Behind the turbocharger, a flexible bellows joins the exhaust pipe. The pipe's weight must hang from a fixed carrier instead of the bellows.

Measure from the pipe's axis and from the face where its flange meets the bellows.

- The pipe is S235, 152.4 mm outside. It is bare from 12 to 30 mm behind that face; lagging follows.
- The carrier's upright side lies 125 mm beside the axis. Two shoulder screws stand in it, 245 and 285 mm up and 16 mm before the face. Their shoulders are 10 mm in diameter, with 3.4 mm free under the heads.
- The load is about 20 kg.
- The pipe is held at the silencer, whose axis stands 1.18 m away. Hot, it grows about 7 mm toward the engine.
- 200 a year.

This part has to carry weight yet let the pipe slide lengthwise. One folded plate of 3 mm S235 does both. It is laser-cut and bent, and welds to the pipe's own steel.

The plate stands across the pipe and sits on its top as a saddle, over about 150 mm of arc. It fits the short bare length between flange and lagging. From there an arm slants up to the carrier, and the corners that carry nothing are cut away.

The arm ends in a 60 mm flange, folded toward the engine to reach the screws. Its two slots are 22 × 10.5 mm: the pipe can move 10 mm toward the engine, where 7 are expected, and 2 mm back. At 3 mm thick, the flange keeps 0.4 mm of play under the screw heads, so it slides.

The load's moment is 200 N × 125 mm = 25 N m. Over 40 mm between screws that is about 0.6 kN each.

The model, in build123d:

```python
"""Exhaust hanger. About the pipe's axis, with y up and z away from the engine; z = 0 is the plate's rear face,
22 mm behind the face where the pipe's flange meets the bellows. The hanger's own flange lies on the carrier's side."""

import math
from collections import namedtuple
from build123d import *

SHEET = 2  # default thickness; the hanger's is HANGER_T
X, Y, Z = Vector(1, 0, 0), Vector(0, 1, 0), Vector(0, 0, 1)
ADD, CUT = Mode.ADD, Mode.SUBTRACT


def rod(a, b, d, mode=ADD):
    run = Vector(b) - Vector(a)
    add(Solid.make_cylinder(d / 2, run.length, Plane(a, z_dir=run)), mode=mode)


def disc(d, z0, z1, at=(0, 0), mode=ADD):
    rod((*at, min(z0, z1)), (*at, max(z0, z1)), d, mode)


def polar(r, angle):
    return r * math.cos(math.radians(angle)), r * math.sin(math.radians(angle))


def corner_arc(a, b, c, radius):
    """Start, crown and end of the arc that rounds the corner b."""
    u, v = (b - a).normalized(), (c - b).normalized()
    half = math.radians(u.get_angle(v)) / 2
    back = radius * math.tan(half)
    return b - u * back, b + (v - u).normalized() * radius * (1 / math.cos(half) - 1), b + v * back


def rounded_face(outline, plane):
    """A face inside the corners (u, v) of a plane; a third number rounds that corner."""
    points = [plane.from_local_coords(tuple(p[:2])) for p in outline]
    corners = [corner_arc(points[k - 1], points[k], points[(k + 1) % len(points)], *p[2:]) if p[2:] else [points[k]] for k, p in enumerate(outline)]
    edges = []
    for this, following in zip(corners, corners[1:] + corners[:1]):
        edges += [*([Edge.make_three_point_arc(*this)] if this[1:] else []), Edge.make_line(this[-1], following[0])]
    return Face(Wire(edges))


def prism(outline, z0, z1, mode=ADD, plane=Plane.XY):
    add(Solid.extrude(rounded_face(outline, plane.offset(z0)), plane.z_dir * (z1 - z0)), mode=mode)


def slots(length, width, centres, t=SHEET, plane=Plane.XY):
    """Round-ended slots along x, through a sheet that lies under the plane."""
    with BuildSketch(plane) as pattern:
        with Locations(*centres):
            SlotOverall(length, width)
    extrude(pattern.sketch, amount=-t, mode=CUT)


BEND_RADIUS = {1: 1, 1.5: 1.5, 2: 3, 3: 3, 4: 4, 6: 8, 8: 10, 10: 12}  # inside radius for each thickness
Leg = namedtuple("Leg", "length angle low high", defaults=(90, None, None))


def pan(x0, x1, y0, y1, t=SHEET, r=None, **flanges):
    """Folded sheet: its face lies on z = 0 and its metal below. left, right, bottom and top are chains of legs.
    A positive angle folds toward the metal's side; lengths run along the face's side to the sharp corners;
    low and high shorten a leg at the two ends of its edge."""
    r = r or BEND_RADIUS[t]
    setback = lambda leg: (r + t * (leg.angle > 0)) * math.tan(math.radians(abs(leg.angle)) / 2)
    edge = {side: setback(flanges[side][0]) if side in flanges else 0 for side in ("left", "right", "bottom", "top")}
    solids = [Solid.make_box(x1 - x0 - edge["left"] - edge["right"], y1 - y0 - edge["bottom"] - edge["top"], t, Plane((x0 + edge["left"], y0 + edge["bottom"], -t)))]
    sides = {"left": ((x0, y0), -X, Y), "right": ((x1, y0), X, Y), "bottom": ((x0, y0), -Y, X), "top": ((x0, y1), Y, X)}
    for side, legs in flanges.items():
        corner, heading, along = sides[side]
        span, ends = (y1 - y0, (edge["bottom"], edge["top"])) if along == Y else (x1 - x0, (edge["left"], edge["right"]))
        usual = [min(e, t + 0.2) for e in ends]
        point, inward = Vector(corner) - heading * edge[side], -Z
        strip = lambda wire, low, high: Solid.extrude(Face(wire).translate(along * low), along * (span - low - high))
        for leg, following in zip(legs, [*legs[1:], None]):
            own = [u if given is None else given for u, given in zip(usual, leg[2:])]
            arm = r + t if leg.angle > 0 else -r
            centre = point + inward * arm
            normals = [inward * c - heading * s for c, s in (polar(1, leg.angle * k / 2) for k in range(3))]
            face, back = [centre - n * arm for n in normals], [centre - n * (arm - t) for n in normals]
            bend = Wire([Edge.make_three_point_arc(*face), Edge.make_line(face[2], back[2]), Edge.make_three_point_arc(*back[::-1]), Edge.make_line(back[0], face[0])])
            solids.append(strip(bend, *map(max, ends, own)))
            c, s = polar(1, leg.angle)
            heading, inward = heading * c + inward * s, normals[2]
            point = face[2] + heading * (leg.length - setback(leg) - (setback(following) if following else 0))
            solids.append(strip(Wire.make_polygon([face[2], point, point + inward * t, back[2]]), *own))
            ends = own
    add(solids)


SHOULDER = (10, 5)
TURBO_AT = (-290, 720)
EXHAUST_D = 152.4
BOTTLE_RAIL_W = 330
HANGER_T = 3
HANGER_FLANGE = 60
HANGER_SCREW_X = -38
HANGER_SCREW_Z = (245, 285)
STAY_TRAVEL = 12

side, low, top = -BOTTLE_RAIL_W / 2 - TURBO_AT[0], HANGER_SCREW_Z[0] - 22, HANGER_SCREW_Z[1] + 22
half, foot = 55, 30
with BuildPart() as p:
    pan(-half, side, foot, top, HANGER_T, right=[Leg(HANGER_FLANGE, low=low - foot)])
    prism([(-half, EXHAUST_D / 2), (half, top), (-half, top)], 0, -HANGER_T, CUT)
    prism([(EXHAUST_D / 2 + 10, foot), (side, foot), (side, low - foot)], 0, -HANGER_T, CUT)
    disc(EXHAUST_D, 0, -HANGER_T, mode=CUT)
    slots(SHOULDER[0] + STAY_TRAVEL, SHOULDER[0] + 0.5, [(2 - STAY_TRAVEL / 2, v) for v in HANGER_SCREW_Z], HANGER_T, Plane((side, 0, HANGER_SCREW_X), -Z, X))

result = p.part
```
